The flight pack of a quadrotor rides beside a thin bamboo boom, low over the ground, and needs a tray.

Datum: the boom's axis as x, the origin beside the pack's middle, y forward, z up.

- Boom: 8 mm diameter, passing the full length of the pack. It may not be drilled.
- Pack: 72 x 36 x 22 mm, 130 g, long side along x, behind the boom. Other packs, up to 77 x 39 mm, must fit too.
- The pack goes in from above and is held by a 16 mm strap round boom, pack and tray. It lies on a 2 mm foam pad.
- A 7.5 mm carbon shaft passes over the point (68, -20), at 53° to the boom, with its underside 4 mm above the boom's axis. It may carry load.
- Nothing may hang lower than z = -8 mm.
- Landing load: 8 N downward at the pack.
- Quantity: one a year.

The pack hangs to one side, so its 8 N tries to roll the tray round the boom with 8 x 26 = 208 N mm. Ties on a round stick cannot stop that. The shaft overhead can: I add a round stub, 8 mm thick like the boom, that reaches under it and is tied there. The tie carries 208 / 20 = 10 N, and the stub bends with about 5 MPa at the 4 mm end wall.

A tray with a stub on one side is a single piece if printed, so it is PA12.

The floor is 2 mm thick and runs under boom and pack at z = -6 to -4 mm, which leaves room for tie and strap. The pocket is 78 x 40 mm, a millimetre over the largest pack, with a 1 mm lead-in at the rim. The rim is 9 mm high, enough to locate the pack while the strap holds it down. Two slots through the wall beside the boom, 52 mm apart, pass 2.5 mm ties.

CAD program (build123d, mm):

```python
"""Battery tray. About the boom's axis: a floor under boom and pack, a rim with a lead-in round the pack, and a stub as thick as the boom."""

from math import asin, atan2, degrees, radians, sin
from build123d import *

RAIL_D = 10
ROD_D, ROD_Y = 5, 250
ARROW_D, ARROW_ANGLE = 7.5, 49
END_HOLE_Z = 30
STRAND = 0.15
SMALL_TIE = (2.5, 1, 5, 4.7, 3.6)
BOOM_D = 8
BOOM_ON_LOWER, BOOM_ON_UPPER = -157, 140
BATTERY = (72, 36, 22)
BATTERY_ALONG = 142  # along the boom, from a lower shaft on which it lies
TRAY_WALL, TRAY_RIM, TRAY_END, TRAY_TIE_X, TRAY_ON_UPPER, STUB_PAST = 2, 9, 4, 26, 165, 10
PACK_END_ROOM = 3
PACK_SIDE_ROOM = 2
TRAY_LEAD_IN = 1
PRINT_PLAY = 0.2
RAIL_Z = STRAND + END_HOLE_Z
ARROW_OFF = (RAIL_D + ARROW_D) / 2
TO_ROD = ROD_Y / sin(radians(ARROW_ANGLE))
ARROW_BOW = TO_ROD**2 / (2 * ROD_D)  # bend radius of the carbon shaft that passes over the stub
POCKET_L, POCKET_W = BATTERY[0] + 2 * PACK_END_ROOM, BATTERY[1] + 2 * PACK_SIDE_ROOM
PACK_Y = -(BOOM_D + POCKET_W) / 2 - TRAY_WALL
TRAY_BACK, TRAY_LOW = PACK_Y - POCKET_W / 2 - TRAY_WALL, -BOOM_D / 2 - TRAY_WALL
CENTRE = Pos(0, 0, RAIL_Z) * Rot(0, 0, -ARROW_ANGLE)


def on_upper(along):
    return CENTRE * Pos(along, 0, ARROW_OFF + along**2 / (2 * ARROW_BOW)) * Rot(0, -degrees(along / ARROW_BOW), 0)


def on_lower(along):
    return Pos(0, 0, RAIL_Z - ARROW_OFF) * Rot(0, 0, ARROW_ANGLE) * Pos(along, 0, 0)


BOOM_ENDS = [on_lower(BOOM_ON_LOWER).position + (0, 0, (ARROW_D + BOOM_D) / 2), on_upper(BOOM_ON_UPPER).position - (0, 0, (ARROW_D + BOOM_D) / 2)]
BOOM_WAY = BOOM_ENDS[1] - BOOM_ENDS[0]
BOOM_SKEW = degrees(atan2(BOOM_WAY.Y, BOOM_WAY.X))
BOOM = Pos(BOOM_ENDS[0]) * Rot(0, 0, BOOM_SKEW) * Rot(0, -degrees(asin(BOOM_WAY.Z / BOOM_WAY.length)), 0)
TRAY = BOOM * Pos(BATTERY_ALONG, 0, 0)
STUB_UNDER = on_upper(TRAY_ON_UPPER).position - (0, 0, (ARROW_D + BOOM_D) / 2)

half, floor = POCKET_L / 2, -BOOM_D / 2
stub = (TRAY.inverse() * Pos(STUB_UNDER)).position
corner, length = (-half - TRAY_WALL, TRAY_BACK), 2 * half + TRAY_WALL + TRAY_END
with BuildPart() as part:
    with BuildSketch(Plane.XY.offset(TRAY_LOW)):
        with Locations(corner):
            RectangleRounded(length, BOOM_D / 2 - TRAY_BACK, TRAY_WALL, align=Align.MIN)
    extrude(amount=TRAY_WALL)
    with BuildSketch(Plane.XY.offset(floor)):
        with Locations(corner):
            RectangleRounded(length, -BOOM_D / 2 - TRAY_BACK, TRAY_WALL, align=Align.MIN)
        with Locations((0, PACK_Y)):
            Rectangle(POCKET_L, POCKET_W, mode=Mode.SUBTRACT)
    extrude(amount=TRAY_RIM)
    chamfer(part.faces().sort_by(Axis.Z)[-1].inner_wires()[0].edges(), TRAY_LEAD_IN)
    with BuildSketch(Plane.YZ.offset(half + TRAY_WALL)):
        with Locations((stub.Y, stub.Z)):
            Circle(BOOM_D / 2)
    extrude(amount=stub.X + STUB_PAST - half - TRAY_WALL)
    with BuildSketch(Plane.XY.offset(TRAY_LOW)):
        with Locations(*[(s * TRAY_TIE_X, -BOOM_D / 2) for s in (-1, 1)]):
            Rectangle(SMALL_TIE[0] + 1, TRAY_WALL + PRINT_PLAY, align=(Align.CENTER, Align.MAX))
    extrude(amount=2 * BOOM_D, mode=Mode.SUBTRACT)

result = part.part
```
